At the wrist of a robot arm, a 76.2 mm tube has to meet a smaller joint housing. Design the adapter. Heights start at the shoulder round the outside of the housing's port, at the foot of its lip.

The port has a 62 mm bore, which runs on 6 mm below the shoulder, and a lip 67 across that ends at 7. Eight M3 screws enter radially at 3.5, every 45° from 22.5°. Three 2.5 × 6 mm spring pins enter at 3.25, at 56, 191 and 304°; to open the joint they are driven inward, clear of the lip. A rubber band 7.5 mm wide covers and seals all of these.

The tube begins at 10, with a 70.2 mm bore 31 deep. Its holes lie at 24: M3 at 90° and 270°, and at 215° an M4 screw that earths the arm.

Weight bends the joint with 17 N m, and a knock on the tool can add 67. Cables with plugs need 35 mm. 500 a year.

The part steps from 62 to 76.2 mm in a short length and is round all over, so it is turned from 6061-T6 and drilled.

Its spigot is 61.95 mm across with an 8 mm wall, thick enough to take a driven-in 6 mm pin whole. Because the rubber band seals outside, screw and pin holes may go right through, which keeps the wall thin and the bore at 46 mm.

A 67 mm step stops on the lip. The flange above it, 2.5 mm thick, is 76.2 across: it closes one side of the band's groove and runs flush with the tube. The 70.1 mm seat is 30 long with a 6.5 mm wall, bonded into the tube and threaded for two M3 and the earthing M4.

84 N m in all give 84,000 / 16,300 mm³ = 5 MPa in the spigot before its holes, so threads and pins set the walls, not bending.

The part in CadQuery (millimetres):

```python
"""Forearm end."""

import cadquery as cq

BOND = 0.1  # play of a bonded seat
BREAK = 0.3  # broken edge
LIP_D, SPIGOT_D = 67, 62  # a port takes the next output flange
SEAM = 7.5
LIP = SEAM - 0.5
SCREW = 3
PORT_SCREWS = 8
SEAM_DOWEL = (2.5, 6)
DOWEL_ANGLES = (56, 191, 304)  # unevenly spaced, so that a seam closes one way only
PLAY = 0.05  # of the turned spigots in ports and housings
FOREARM_TUBE_D = 76.2
FOREARM_SEAT = 70.2
TUBE_LAP = 30
FOREARM_END = 10
END_WALL = 6.5
FOREARM_SPIGOT_WALL = 8
FOREARM_SCREW_Z = 14


def spaced(count, start=0):
    return [start + k * 360 / count for k in range(count)]


def between(count):
    return spaced(count, 180 / count)


def drill(body, r, angles, z, dia, depth):
    """Radial holes, from a cylinder inward."""
    hole = cq.Workplane("YZ", origin=(r, 0, z)).circle(dia / 2).extrude(-depth)
    for a in angles:
        body = body.cut(hole.rotate((0, 0, 0), (0, 0, 1), a))
    return body


# To part a seam its dowels are driven on into the spigot. The holes are long enough for a second set behind them,
# but they pass right through this 8 mm wall, so the first set then stands 1.5 mm into the bore.
dowel_seat = 2 * SEAM_DOWEL[1] - (LIP_D - SPIGOT_D) / 2 + 0.5

# From the port's shoulder outward: spigot, stop, flange, and the seat that is bonded into the tube.
bore = FOREARM_SEAT / 2 - END_WALL
spigot = (SPIGOT_D - PLAY) / 2
throat = spigot - FOREARM_SPIGOT_WALL
flange = FOREARM_TUBE_D / 2
r = (FOREARM_SEAT - BOND) / 2
top = FOREARM_END + TUBE_LAP

end = (
    cq.Workplane("XZ")
    .polyline([
        (throat + 1, -3), (spigot - 1, -3), (spigot, -2),
        (spigot, LIP), (LIP_D / 2, LIP), (LIP_D / 2, SEAM),
        (flange - BREAK, SEAM), (flange, SEAM + BREAK),
        (flange, FOREARM_END - BREAK), (flange - BREAK, FOREARM_END),
        (r, FOREARM_END), (r, top - 1), (r - 1, top),
        (bore + 1, top), (bore, top - 1), (bore, FOREARM_END),
        (throat, FOREARM_END), (throat, -2),
    ])
    .close()
    .revolve(360, (0, 0), (0, 1))
)
end = drill(end, SPIGOT_D / 2, between(PORT_SCREWS), LIP / 2, SCREW, 10)
# Radial spring dowels, 1.5 diameters from the lip's edge: they clock a seam, and take its torque and tilting moment in shear.
end = drill(end, SPIGOT_D / 2, DOWEL_ANGLES, LIP - 1.5 * SEAM_DOWEL[0], SEAM_DOWEL[0], dowel_seat)
# forearm screws, and the bonding screw
end = drill(end, FOREARM_SEAT / 2, spaced(2, 90), FOREARM_END + FOREARM_SCREW_Z, 3, END_WALL + 1)
end = drill(end, FOREARM_SEAT / 2, [215], FOREARM_END + FOREARM_SCREW_Z, 4, END_WALL + 1)

result = end
```
